At the wrist of an underwater arm, a turning sleeve runs into the end of a fixed tube. Silt can enter the gap between them, and the edge gets knocked. This ring guards that gap.

- Datum: a shoulder on the sleeve, 37.6 mm across. Above it the sleeve has a seat of 36.64 mm, 2.5 mm long, and then a neck of 36.5 mm.
- The fixed tube's end face lies 2.5 mm above the datum. Its bore is 37.2 mm with a 0.2 mm chamfer at the mouth, its outside 40 mm with a 0.7 mm chamfer.
- The ring turns with the sleeve at up to 30 rpm, without end, and must never touch the tube.
- It must stay put without taking any room outside the 40 mm tube.
- Sea water, silt and knocks against steel and concrete. 200 are needed a year.

The ring has to cover an annular gap whose outer edge, at the tube's chamfered mouth, is at 37.6 mm. I make its rim 38.6 mm, which stands 0.5 mm beyond that edge and matches the flat of the tube's chamfered face. At 2.2 mm high it leaves 0.3 mm to the fixed tube, so silt has to turn a corner to get in.

The bore is 36.6 mm, 0.04 under the seat. The ring is pressed on against the shoulder and needs no screw, for which there would be no room. Small chamfers in the bore start it over the seat. It goes on wet with a PTFE jointing compound: the press fit can scrape the sleeve's anodising, and bare aluminium beside stainless would pit in the sea.

Stainless 316 takes the knocks that would chip an anodised edge. The rim's upper edge has a 0.3 mm chamfer, which leaves its flat 0.2 mm of overlap with the tube's face. Below that the rim is straight for 0.9 mm, then tapers to 37.8 mm at the shoulder, so a line slides over it. It is a simple turned part from bar.

The part in build123d (millimetres):

```python
"""Wrist ring. z = 0 lies in its upper face, so the sleeve's shoulder is at z = -2.2. Depths count along the arm, from its base end toward the jaws."""

import math
from collections import namedtuple
from build123d import *

SLEEVE_D = 37.6
EDGE = 0.3
WRIST_SEAM = 215.5
WRIST_RING_D, WRIST_RING_END = 38.6, 218
Seat = namedtuple("Seat", "d width shoulder abutment thread mouth head skirt")
SLIM = Seat(d=31, width=5, shoulder=22.5, abutment=28, thread=33, mouth=34, head=36.6, skirt=37.2)
Profile = namedtuple("Profile", "top outside inside grooves threads", defaults=((), (), ()))


def hung(top, outside, inside=(), grooves=(), threads=()):
    """A profile given by depths; its origin lies in its upper face."""
    def rows(lands):
        return [(d, top - depth, *edge) for d, depth, *edge in lands]
    return Profile(0, rows(outside), rows(inside), [g._replace(top=top - g.top) for g in grooves],
                   [t._replace(top=top - t.top, end=top - t.end) for t in threads])


def contour(profile, side):
    """(radius, z) from the top down, outside (1) or inside (-1). A land is (diameter, lower end, chamfer); a pair of diameters is a cone."""
    lands = (profile.outside if side > 0 else profile.inside) or [(0, profile.outside[-1][1])]
    radii = [(d[0] / 2, d[1] / 2) if isinstance(d, tuple) else (d / 2, d / 2) for d, *_ in lands]
    points, top = [], profile.top
    for k, (_, end, *edge) in enumerate(lands):
        before = side * (radii[k][0] - radii[k - 1][1]) if k else math.inf
        after = side * (radii[k][1] - radii[k + 1][0]) if k + 1 < len(lands) else math.inf
        for r, z, step, way in ((radii[k][0], top, before, -1), (radii[k][1], end, after, 1)):
            c = min(edge[0] if edge else EDGE, step, 0.45 * (top - end)) if r and radii[k][0] == radii[k][1] else 0
            points += [(r, z + way * c), (r - side * c, z)][::way] if c > 0.01 else [(r, z)]
        top = end
    return [p for k, p in enumerate(points) if not k or math.dist(p, points[k - 1]) > 1e-6]


def groove_section(groove):
    mouth = groove.mouth + math.copysign(0.02, groove.mouth - groove.root)
    with BuildSketch() as section:
        with Locations((groove.mouth / 2 if groove.vee else (mouth + groove.root) / 4, groove.top - groove.width / 2)):
            if groove.vee:
                RegularPolygon(groove.width / 2, 4)
            else:
                Rectangle(abs(mouth - groove.root) / 2, groove.width)
    return section.sketch


def half_section(profile):
    with BuildSketch(Plane.XZ) as section:
        Polygon(*contour(profile, -1), *contour(profile, 1)[::-1], align=None)
        for groove in profile.grooves:
            add(groove_section(groove), mode=Mode.SUBTRACT)
    return section.sketch


WRIST_RING_TOP = WRIST_SEAM + 0.3
WRIST_RING = hung(WRIST_RING_TOP, [(WRIST_RING_D, WRIST_RING_TOP + 1.2), ((WRIST_RING_D, SLEEVE_D + 0.2), WRIST_RING_END)], [(SLIM.head, WRIST_RING_END, 0.15)])

with BuildPart() as ring:
    revolve(half_section(WRIST_RING), Axis.Z)

result = ring.part
```
